The front wheel of a toy's rubber track is built from two halves, and I'd like both to be the same piece. You design the half; z = 0 is the wheel's middle plane.

It turns freely on a fixed 4 mm stainless axle, between bosses at z ±8.6. The housing's rims are at z ±11.6, and nothing may pass 35 mm radius. The track's band is 19 wide and 2 thick, moulded for a 31.5 mm radius, and needs 1 mm more to stay taut. Inside it, lugs 4 wide and 3.2 high run along the middle and must pass freely. The band mustn't wander off sideways.

A kerb hit puts 400 N on the wheel, radially. It runs in sand and salt water without grease, at up to 920 rpm. Four a car: 400,000 a year.

Split on its middle plane, the wheel has its lug groove open to the mould, so neither half needs slides. Acetal runs on a wet steel axle without grease and hardly swells.

The tread's radius is 32.5 mm, which gives the band its 1 mm of stretch. A flange at 34 mm radius leaves 9.7 mm from the middle, just over half the band's width, and guides its edge. The groove is 2.3 mm wide in each half and 27.9 mm in radius at its floor. The lugs reach 2 mm from the middle and in to 29.3 mm radius, so they pass with 0.3 mm at each side and 1.4 mm at their tips. The four ribs start at z = 1 and run out to the rim; left whole, they would cross the groove and foul the lugs by 1 mm. So they step over it: beyond 27.9 mm radius they are cut away from the middle plane up to z = 2.3.

Each half takes 200 N of the kerb hit. A 1.6 mm web with four ribs carries it from rim to hub. Eight 10 mm holes save material and let water and sand out.

To make the halves alike, each has one screw boss and, opposite, one clearance hole, plus a dowel and its hole. Turned over, one fits the other. The hub ends 0.3 mm short of the boss, and the bore is 4.3 mm at the middle plane and, with its draft, 4.14 mm at the hub's end, which still turns freely on the axle.

The model, in CadQuery:

```python
"""Idler half."""

import math
import cadquery as cq

IDLER_R = 31.5
TRACK_STRETCH = 1  # the treads are so much larger in radius than the band as moulded, which keeps it taut
LUG_W = 4
LUG_H = 3.2
WHEEL_HALF_W, FLANGE_T, FLANGE_H = 11.2, 1.5, 2.5
WHEEL_WALL, WHEEL_WEB, WHEEL_SCREW_R = 1.4, 1.6, 12
IDLER_HUB_Z = 8.3
WHEEL_BOSS_Z = 7.5
WHEEL_DOWEL = (2.5, 2.4)
IDLER_HOLES = (20.5, 10, 8)
AXLE_D = 4
DRAFT, PIN_DRAFT = 0.7, 0.55
PILOT_D = 2.1
CLEAR_D = 2.9
BOSS_D = 5.4


def slope(degrees):
    return math.tan(math.radians(degrees))


def peg(x, y, d, z0, z1, draft=DRAFT):
    """A boss or core pin, d across at z0, that narrows toward z1."""
    h = abs(z1 - z0)
    return cq.Solid.makeCone(d / 2, d / 2 - h * slope(draft), h, cq.Vector(x, y, z0), cq.Vector(0, 0, z1 - z0))


def block(xs, ys, z0, z1, draft=DRAFT):
    """A block of that plan at z0, which narrows toward z1."""
    (x0, x1), (y0, y1) = sorted(xs), sorted(ys)
    return (
        cq.Workplane("XY", origin=((x0 + x1) / 2, (y0 + y1) / 2, z0))
        .rect(x1 - x0, y1 - y0)
        .extrude(z1 - z0, taper=draft)
    )


def wheel_half(r, hub):
    """Half a flanged wheel, with z = 0 on the wheel's middle. Two such, one turned over about y, screw together round the track's lugs."""
    step, root, tread = LUG_W / 2 + 0.3, r - LUG_H - 0.4, r + TRACK_STRETCH
    inner = tread - WHEEL_WALL
    half = (
        cq.Workplane("XZ")
        .polyline([
            (0, 0), (root, 0), (root, step), (tread - 0.1, step),
            (tread, WHEEL_HALF_W - FLANGE_T), (r + FLANGE_H, WHEEL_HALF_W - FLANGE_T + 0.2),
            (r + FLANGE_H, WHEEL_HALF_W - 0.4), (r + FLANGE_H - 0.4, WHEEL_HALF_W),
            (inner + 0.1, WHEEL_HALF_W), (inner - 0.1, step + WHEEL_WALL),
            (root - WHEEL_WALL, step + WHEEL_WALL), (root - WHEEL_WALL - 0.1, WHEEL_WEB), (0, WHEEL_WEB),
        ])
        .close()
        .revolve(360, (0, 0, 0), (0, 1, 0))
        .union(hub)
    )
    # the ribs step over the lug groove
    rib = block((3, inner + 0.5), (-0.6, 0.6), 1, 6.5).cut(block((root - 0.5, tread), (-1, 1), 0, step + 0.5))
    for angle in (45, 135, 225, 315):
        half = half.union(rib.rotate((0, 0, 0), (0, 0, 1), angle))
    half = half.union(peg(WHEEL_SCREW_R, 0, BOSS_D, 1, WHEEL_BOSS_Z))
    half = half.union(peg(WHEEL_DOWEL[0], WHEEL_SCREW_R, WHEEL_DOWEL[1], 0, -1.5, 2))
    for x, y, z, d in wheel_holes():
        half = half.cut(peg(x, y, d, 0, z + 1, PIN_DRAFT))
    return half


def wheel_holes():
    """(x, y, top, diameter) of a half's pilot hole, clearance hole and dowel hole."""
    return [
        (WHEEL_SCREW_R, 0, WHEEL_BOSS_Z - 0.2, PILOT_D),
        (-WHEEL_SCREW_R, 0, WHEEL_WEB - 0.2, CLEAR_D),
        (-WHEEL_DOWEL[0], WHEEL_SCREW_R, WHEEL_WEB - 0.2, WHEEL_DOWEL[1] + 0.1),
    ]


def idler_holes():
    r, d, count = IDLER_HOLES
    return [(r * math.cos(a), r * math.sin(a), WHEEL_WEB - 0.2, d) for a in (2 * math.pi * (k + 0.5) / count for k in range(count))]


half = wheel_half(IDLER_R, peg(0, 0, 7.8, 1, IDLER_HUB_Z))
half = half.cut(peg(0, 0, AXLE_D + 0.3, 0, 9, PIN_DRAFT))
for x, y, z, d in idler_holes():
    half = half.cut(peg(x, y, d, 0, z + 1))

result = half
```
